Only the left of two cabinet doors has locks. We want a small piece on the right door that keeps it shut for as long as the left one is shut.

Seen from above, x = 0 is the middle of the gap between the doors and y = 0 their outer faces, with y going inward. Both doors are trays of 1.2 mm stainless sheet, 14 mm deep. Their facing rims start at x = ±2 mm, with an inside bend radius of 1.2 mm. The piece is fixed inside the right door's corner, halfway up.

A door frame lies behind at y = 20 mm, and soft seals begin at x = ±21 mm. The right door shuts first and opens last. The piece must not rattle or jam, so about half a millimetre of play is right.

Someone may prise at the right door's edge with 150 N. The hall is wet. 60 a year.

A flat hook does it: fixed in the right door's corner, it passes behind both rims and reaches to x = −10 mm. That puts it 6.8 mm past the inside of the left door's rim. If the right door is pulled, the hook bears on the end of that rim.

The hook's front edge is at 14.5 mm, half a millimetre behind the rims. It is 4 mm deep and ends at 18.5 mm, which leaves 1.5 mm to the frame.

It is laser cut from 3 mm 304 sheet and lies level, so the pull bends it in its own plane. At 150 N, with 5.8 mm from the left rim to the root, the stress is 150 × 5.8 / (3 × 4² / 6) = 109 MPa, about half of yield.

Two straight edges lie against the door's face and rim for welding. The corner between them is cut off by 2 mm to clear the bend.

CAD program (CadQuery, mm):

```python
"""Door tongue. Seen from above: x = 0 lies between the doors, y = 0 on their faces."""

import cadquery as cq

SKIN = 1.2
DOOR_GAP = 4
DOOR_DEEP = 14
TONGUE_X = (-10, 10)
TONGUE_T = 3
TONGUE_HOOK = 4
LATCH_PLAY = 0.5

(tip, back), wall, hook = TONGUE_X, DOOR_GAP / 2 + SKIN, DOOR_DEEP + LATCH_PLAY
tongue = (
    cq.Workplane("XY")
    .polyline([
        (wall, SKIN + 2),
        (wall + 2, SKIN),
        (back, SKIN),
        (back, hook + TONGUE_HOOK),
        (tip, hook + TONGUE_HOOK),
        (tip, hook),
        (wall, hook),
    ])
    .close()
    .extrude(TONGUE_T / 2, both=True)
)

result = tongue
```
